A robot's crossbar needs a slim brace on each side, 600 a year. The brace stands on the top face of a level aluminium plate; from that foot, the crossbar's axis is met 33 mm inward, 141 mm back and 234 mm up, where an aluminium tube of 63.5 mm diameter and 3 mm wall has a 12.9 mm hole facing the foot. When somebody leans on the crossbar's end, the brace may have to take the whole moment, 3.1 kN along its length; it works indoors, in plain sight.

The load runs along the brace, so it must neither yield nor buckle. A 12.7 x 1.5 mm tube has a section of 53 mm², so 3.1 kN gives 59 MPa. Beside the welds, 6061 softens to a yield of about 110 MPa, 1.9 times as much. Over 249 mm, with both ends taken as hinged, it buckles at about 9.4 kN, three times the load, so the softened ends are the weakest spot. The 12.7 mm diameter also fits the crossbar's hole with 0.2 mm to spare.

It is 6061, like its neighbours, so that it can be welded to both. Sawing is all it needs. The foot is mitred by 31.8 degrees, to stand flat on the plate with a full weld round it.

The upper end is cut square. It passes through the crossbar's wall and ends about 3 mm inside, so the weld runs round the hole and no cope is needed.

The model, in CadQuery:

```python
"""Strut, drawn upright: its axis is z, and the origin is the middle of its foot. The plate's plane is tilted here, not level."""

import math
import cadquery as cq

TOP = 383
POST_D = 63.5
POST_WALL = 3
POST_Y = -415
POST_BORE = POST_D - 2 * POST_WALL
CROSSBAR_Z = 617
STRUT_D, STRUT_WALL, STRUT_FOOT, STRUT_TOP_X = 12.7, 1.5, (168, -274), 135
Z = cq.Vector(0, 0, 1)


def strut_axis(side):
    """Foot of a strut on the plate, and the way up to the crossbar's axis, as they stand on the robot: x to the right, y forward, z up from the floor."""
    foot = cq.Vector(side * STRUT_FOOT[0], STRUT_FOOT[1], TOP)
    return foot, cq.Vector(side * STRUT_TOP_X, POST_Y, CROSSBAR_Z) - foot


STRUT_L = round(strut_axis(1)[1].Length - POST_BORE / 2 + 3)
STRUT_MITRE = strut_axis(1)[1].getAngle(Z)  # radians

plate = cq.Plane(
    origin=(0, 0, 0),
    xDir=(0, 1, 0),
    normal=(-math.sin(STRUT_MITRE), 0, math.cos(STRUT_MITRE)),
)
below_plate = cq.Workplane(plate).rect(4 * STRUT_D, 4 * STRUT_D).extrude(-2 * STRUT_D)

strut = (
    cq.Workplane("XY")
    .workplane(offset=-STRUT_D)
    .circle(STRUT_D / 2)
    .circle(STRUT_D / 2 - STRUT_WALL)
    .extrude(STRUT_L + STRUT_D)
    .cut(below_plate)
)

result = strut
```
